- The pivot on which a robot's rear axle beam rocks, 1.5° each way.
- It passes through two frame walls, each 6 thick and 122 apart, with laser-cut holes of 40.2 that are not machined after welding.
- Between the walls it runs in two PTFE-lined bushes with a bore of 40, each 24 long; their middles lie 45 either side of the centre.
- Load: 8 kN upright, up to 54 behind the centre, shared by the bushes.
- It goes in from the rear when the beam is already in place, and must come out the same way.
- A keeper plate on the rear wall's outer face holds it by a central countersunk M12 screw, and must stop it from turning or wandering.
- Factory floor, dust, no greasing. 400 a year.

The pin must slide through a wall, two bushes and the other wall in one push, so a single diameter over its whole length is the simplest answer. I turn it to 39.96, which is inside 40 f7 for the bushes and drops through the rough 40.2 holes.

Strength doesn't set the size. With the load 54 behind the centre, the rear wall bears 7.4 kN, and its middle is 19 from that of the rear bush: 140 N m, or 22 MPa. That bush takes 8.8 kN, or 9 MPa. I use 42CrMo4, blackened, for a hard-wearing journal.

The length is 136: both walls, the gap, and 2 beyond the front wall, so that the 1 mm chamfer lies outside it. One end is drilled and tapped M12, 26 deep, for the keeper's screw. The same thread takes a puller when the pin has to come out. The whole diameter is turned in one chucking, then the pin is parted off and its other end faced.

The model, in OpenSCAD:

```openscad
// Beam pin.

$fn = 96;

WEB_T = 6;
BULKHEAD_X = 612;
MID_WALL_X = 484;
PIVOT_D = 40;
JOURNAL_D = PIVOT_D - 0.04;
SHAFT_TAP = 26;

eps = 0.01;


// A cylinder standing on z = 0, with both rims chamfered.
module chamfered_cylinder(d, h, c) {
    r = d / 2;
    rotate_extrude()
        polygon([[0, 0], [r - c, 0], [r, c], [r, h - c], [r - c, h], [0, h]]);
}


difference() {
    chamfered_cylinder(JOURNAL_D, BULKHEAD_X + WEB_T - MID_WALL_X + 2, 1);
    translate([0, 0, -eps])
        cylinder(d = 12, h = SHAFT_TAP + eps);
}
```
